- Needed: 300 a year, to close the rear end of a vacuum tube in which a rod slides and turns.
- Tube: 316L, 11 mm outside, 10 inside. Datum: its rear end face. The joint must be vacuum-tight.
- A sliding handle with an 11.1 bore is put on over this end. A removable standard snap ring for 11 mm shafts, 0.8 thick, then stops it; the ring's front face lies 2.0 behind the datum. The handle may hit it with 60 N.
- With the rod drawn back, the rear face of its plastic bearing, 9.92 across, lies 1.35 in front of the datum. Behind that face stand a clip 7 across, to 0.75, and a stub 5 across, to 2.0.
- If the rod is pushed in further, the plastic bearing must land first, never metal.
- Room: up to 35 behind the datum.
- Vacuum inside, air outside, 200 °C bake.

Two things set the shape: the handle must pass over the plug, and the rod's metal end must not touch it. It is turned from 316L, like the tube, so the two weld well. It is no wider than the tube's 11 mm, and a 0.5 mm chamfer leads the handle on.

A spigot 9.96 mm across and 0.8 mm long centres the plug in the tube. Its rim catches the plastic bearing after 0.55 mm of extra travel. A cup 7.8 mm across swallows the clip and stub. Its floor lies 2.2 mm behind the tube's end, so the stub still has 1 mm left when the bearing lands.

The snap ring's groove is 0.9 mm wide and 10.5 mm across at its floor. It overlaps the cup lengthways, and the cup's diameter leaves 1.35 mm of metal between them. Cup and groove are cut in the same chucking.

CAD program (OpenSCAD, mm):

```openscad
// End plug.

$fn = 96;
eps = 0.01;

TUBE_D = 11;
PLUG_END = 236;
PLUG_EDGE = 0.5;
TUBE_BORE = 10;
WELD_PLAY = 0.04;
PLUG_L = 11;
PLUG_SPIGOT = 0.8;
CUP_D = 7.8;
CUP_DEPTH = 3;
TUBE_END = PLUG_END - PLUG_L;
SLEEVE_AT = 127;
SLEEVE_L = 100;
SNAP_BORE = 10.5;
SNAP_T = 0.8;
SNAP_GROOVE = 0.9;
SNAP_AT = SLEEVE_AT + SLEEVE_L;
GROOVE_AT = SNAP_AT + SNAP_T - SNAP_GROOVE - TUBE_END;

module body() {
    cylinder(d = TUBE_D, h = PLUG_L - PLUG_EDGE);
    translate([0, 0, PLUG_L - PLUG_EDGE])
        cylinder(r1 = TUBE_D / 2, r2 = TUBE_D / 2 - PLUG_EDGE, h = PLUG_EDGE);
    translate([0, 0, -PLUG_SPIGOT])
        cylinder(d = TUBE_BORE - WELD_PLAY, h = PLUG_SPIGOT + eps);
}

module snap_groove() {
    translate([0, 0, GROOVE_AT])
        linear_extrude(SNAP_GROOVE)
            difference() {
                circle(d = TUBE_D + 1);
                circle(d = SNAP_BORE);
            }
}

module plug() {
    difference() {
        body();
        // clears journal and clip: a shaft that is pushed in lands on its PEEK bearing
        translate([0, 0, -PLUG_SPIGOT - eps])
            cylinder(d = CUP_D, h = CUP_DEPTH + eps);
        snap_groove();
    }
}

plug();
```
